This swing arm carries a robot vacuum's right drive wheel and houses its gears; places are forward, up and outward in mm from the wheel's axle and the arm's inboard face. It holds two 5 × 11 × 5 bearings on the axle between −11 and 2, the inboard one in a 16.4 hub bore; 2 mm gear pins at (17.8, 8.3) and (36.2, 6.1); gears 31.5, 30.8 and 23.7 across on axle and pins, under a cover at 12, whose 2.05 holes carry the outer ends of the pins and whose 4.15 hole turns on the pivot shaft; a motor with a 6.2 boss at (49, 13), its M2.5 screws 17 apart, square to the line from the second pin; and a 4 mm pivot shaft at (58, −3) between walls at −37.5 and 16.8. The tyre's face is at −1; a 15 N spring hooks on at (62.5, 31.5, 7), which at full drop meets a switch lever, −17 to −6; wheel loads reach 33 N and 0.65 N·m, amid hair, for 200,000 a year.

Bearings, pins, motor and pivot must keep their distances under load, so one moulding in glass-filled nylon holds them all.

- **Tray:** a 2 mm floor and walls of 1.6 to 1.9 mm follow the gears up to the cover at 12 mm, with three posts for 2.2 mm screws.
- **Bearings:** a 15 mm boss, 11 mm long, reaches into the hub. Its seats are 10.95 mm for a press fit, and a 9 mm bore between them leaves shoulders. The narrow gap to the hub slows hair.
- **Gear pins:** 1.98 mm holes grip them, and a 0.8 mm skin behind each stops it walking out.
- **Pivot:** an 8.6 mm tube reaches to −37.2, leaving 0.3 mm to the wall. Its bore is 4.15 mm at the inboard end and widens outward as draft, to 5.0 mm near the cover, so the long core pulls free. The shaft is fast in the walls, and at its outer end the arm therefore turns on it in the cover's 4.15 mm hole.
- **Horn:** a lug carries a 3.6 mm peg on each face, one for the spring's hook and one, 14 mm long, for the switch lever.

The part in build123d (millimetres):

```python
"""Right arm case."""

import functools
import math
from build123d import *

THIN = 1.8
DRAFT = 0.5
CORNER_R = 1  # inside corners between walls
LARGE, SMALL = 2.9, 2.2  # thread-forming screws
PILOT = {LARGE: 2.3, SMALL: 1.75}
BOSS = {LARGE: 5.8, SMALL: 4.6}
STAGE_1, STAGE_2, STAGE_3 = (0.5, 12, 46), (0.6, 12, 50), (0.8, 11, 38)
SHIFT = 0.3
CASE_FLOOR = 2
CASE_RIM = 12
LOW_PLANE = (2.4, 6.9)
PIN_D = 2
HEX_DEEP = 3
TIGHT = 0.02  # of steel pins in plastic; each is also knurled, or shut in at both ends
WHEEL_W = 17
TRACK = 216
ARM_X = TRACK / 2 + WHEEL_W / 2 + 1
ARM_PIVOT, ARM_MOTOR, ARM_HORN = (58, -3), (49, 13), (62.5, 31.5)
ARM_SCREWS = [(24, -11.4), (36, 23.8), (-4, 20.5)]
PIVOT_D = 4
HOUSING_X = (80.3, 134)
ALONG_Y = Plane.XZ  # sketches in x and z; heights run toward -y


def polar(r, angle, centre=(0, 0)):
    return centre[0] + r * math.cos(math.radians(angle)), centre[1] + r * math.sin(math.radians(angle))


def heading(a, b):
    return math.degrees(math.atan2(b[1] - a[1], b[0] - a[0]))


def disc(d, *spots):
    with BuildSketch() as sketch:
        with Locations(*(spots or [(0, 0)])):
            Circle(d / 2)
    return sketch.sketch


def outline(*corners):
    """A polygon; a third number rounds that corner."""
    points = [c[:2] for c in corners]
    if sum(a[0] * b[1] - a[1] * b[0] for a, b in zip(points, points[1:] + points[:1])) < 0:
        points.reverse()
    with BuildSketch() as sketch:
        Polygon(*points, align=None)
        for x, y, r in (c for c in corners if len(c) > 2):
            fillet(sketch.vertices().sort_by_distance((x, y, 0))[0], r)
    return sketch.sketch


def wrap(*lobes, inset=0):
    """The outline of a band stretched round circles (x, y, r)."""
    lobes = [(x, y, r - inset) for x, y, r in lobes]
    outmost = [max(lobes, key=lambda c: c[0] * math.cos(t) + c[1] * math.sin(t) + c[2]) for t in (k * math.tau / 720 for k in range(720))]
    hull = [c for k, c in enumerate(outmost) if c != outmost[k - 1]]
    normals = [heading(a, b) - math.degrees(math.acos((a[2] - b[2]) / math.dist(a[:2], b[:2]))) for a, b in zip(hull, hull[1:] + hull[:1])]
    with BuildSketch() as sketch:
        with BuildLine():
            for k, (a, b) in enumerate(zip(hull, hull[1:] + hull[:1])):
                CenterArc(a[:2], a[2], normals[k - 1], (normals[k] - normals[k - 1]) % 360)
                Line(polar(a[2], normals[k], a), polar(b[2], normals[k], b))
        make_face()
    return sketch.sketch


def drafted(sketch, z0, z1, draft=DRAFT, on=Plane.XY):
    """The sketch at height z0, run to z1 with its sides leaning in by the draft (out, if negative)."""
    start, solids = Plane.XY.offset(z0), []
    for face in sketch.faces():
        solid = Solid.extrude(Pos(0, 0, z0) * face, (0, 0, z1 - z0))
        if draft:
            solid = solid.draft([f for f in solid.faces() if abs(f.normal_at().Z) < 0.5], start, draft if z1 > z0 else -draft)
        solids.append(on.location * solid)
    return Part(solids)


def spun(*profile, at=(0, 0), arc=(0, 360)):
    """A profile of (radius, height) revolved about z."""
    return Pos(at) * Rot(0, 0, arc[0]) * Solid.revolve(ALONG_Y.location * outline(*profile).face(), arc[1] - arc[0], Axis.Z)


def lies_at(edge, z):
    return all(abs((edge @ t).Z - z) < 0.01 for t in (0, 0.5, 1))


def sharp(shape, inside=False):
    """The outside edges at which two faces meet steeply, or the inside ones."""
    faces = {}
    for face in shape.faces():
        for edge in face.edges():
            faces.setdefault(edge, []).append(face.normal_at(edge @ 0.5))
    return [edge for edge, (a, *others) in faces.items() for b in others if a.get_angle(b) > 15 and (a.cross(b).dot(edge % 0.5) < 0) == inside]


def rounded(shape, r, mouth):
    """A hollow or a block with its edges rounded, but for those of the open face at that height."""
    return Part([solid.fillet(r, [edge for edge in sharp(solid) if not lies_at(edge, mouth)]) for solid in shape.solids()])


def pad(sketch, z0, z1, draft=DRAFT, on=Plane.XY):
    add(drafted(sketch, z0, z1, draft, on))


def pocket(sketch, z0, z1, draft=DRAFT, on=Plane.XY):
    add(drafted(sketch, z0, z1, draft, on), mode=Mode.SUBTRACT)


def cut(solid):
    add(solid, mode=Mode.SUBTRACT)


def pilots(screw, spots, mouth, end, on=Plane.XY):
    pocket(disc(PILOT[screw], *spots), mouth, end, on=on)


def bosses(screw, spots, tip, root, depth=9):
    """Posts for thread-forming screws."""
    pad(disc(BOSS[screw], *spots), tip, root, -DRAFT)
    pilots(screw, spots, tip, tip + math.copysign(depth, root - tip))


def lead_in(d, mouth, way, *spots, size=0.4, on=Plane.XY):
    """A chamfer at the mouth of a bore that runs that way along z."""
    for spot in spots or [(0, 0)]:
        cut(on.location * spun((0, mouth), (d / 2 + size, mouth), (d / 2 - size, mouth + 2 * way * size), (0, mouth + 2 * way * size), at=spot))


def centres(stage):
    return stage[0] * (stage[1] + stage[2]) / 2


def reach(stage):
    """The radius of a gearbox round the wheel of that stage."""
    return stage[0] * (stage[2] / 2 + 1 - SHIFT) + 2.7


def elbow(a, ra, b, rb):
    """The point that lies ra from a and rb from b, to the right of the line between them."""
    d = math.dist(a, b)
    return polar(ra, heading(a, b) - math.degrees(math.acos((ra ** 2 + d ** 2 - rb ** 2) / (2 * ra * d))), a)


ARM_SECOND = polar(centres(STAGE_3), 25)
ARM_FIRST = elbow(ARM_SECOND, centres(STAGE_2), ARM_MOTOR, centres(STAGE_1))
ARM_LOBES = [(0, 0, reach(STAGE_3)), (*ARM_SECOND, reach(STAGE_2)), (*ARM_MOTOR, 14.2), (*ARM_PIVOT, 5), (*ARM_SCREWS[2], 3.6)]


def motor_screws(motor, first, spacing=17):
    return [polar(side * spacing / 2, heading(first, motor) + 90, motor) for side in (1, -1)]


def gear_case(lobes, pins, capped, screws, motor, boss_d, spacing=17):
    """Features of the gearbox: a tray with the motor's seat, holes for the gear pins and posts for the cover.

    A skin closes the hole of each capped pin."""
    pad(wrap(*lobes), 0, CASE_RIM, 1)
    cut(rounded(drafted(wrap(*lobes, inset=THIN), CASE_RIM, CASE_FLOOR, 1), CORNER_R, CASE_RIM))
    bosses(SMALL, screws, CASE_RIM, CASE_FLOOR, 8)
    for pin in capped:
        pad(disc(4, pin), 0, -0.8, 0)
    holes = disc(PIN_D - TIGHT, *pins) + disc(boss_d + 0.1, motor) + disc(2.8, *motor_screws(motor, pins[0], spacing))
    pocket(holes, 0, CASE_FLOOR, 0)


AXLE_LEVELS = (-18, -11, LOW_PLANE[1] - HEX_DEEP, LOW_PLANE[1])  # tip, shoulder, under the head, top


def horn_lug():
    return wrap((*ARM_HORN, 3.3), (ARM_MOTOR[0] + 1, ARM_MOTOR[1] + 9, 4), (ARM_MOTOR[0] + 9.5, ARM_MOTOR[1], 4))


@functools.cache
def make_right_arm_case():
    inboard = HOUSING_X[0] - ARM_X
    with BuildPart() as case:
        pad(horn_lug(), 0, CASE_FLOOR, 0)
        gear_case(ARM_LOBES, [ARM_FIRST, ARM_SECOND], [ARM_FIRST, ARM_SECOND], ARM_SCREWS, ARM_MOTOR, 6.2)
        pad(disc(3.6, ARM_HORN), CASE_FLOOR, CASE_RIM)  # the spring hooks on here
        pad(disc(3.6, ARM_HORN), 0, -14)  # works the drop switch
        pad(disc(15), 0, AXLE_LEVELS[1])
        pocket(disc(9), CASE_FLOOR, AXLE_LEVELS[1], 0)
        pocket(disc(10.95), CASE_FLOOR, CASE_FLOOR - 5, 0)  # bearings 685
        pocket(disc(10.95), AXLE_LEVELS[1], AXLE_LEVELS[1] + 5, 0)
        lead_in(11, CASE_FLOOR, -1)
        lead_in(11, AXLE_LEVELS[1], 1)
        pad(disc(8.6, ARM_PIVOT), 0, inboard)
        pad(disc(8.6, ARM_PIVOT), CASE_FLOOR, CASE_RIM)
        pocket(disc(PIVOT_D + 0.15, ARM_PIVOT), inboard, CASE_RIM, -DRAFT)
        lead_in(PIVOT_D + 0.8, CASE_RIM, -1, ARM_PIVOT)
    return case.part


result = make_right_arm_case()
```
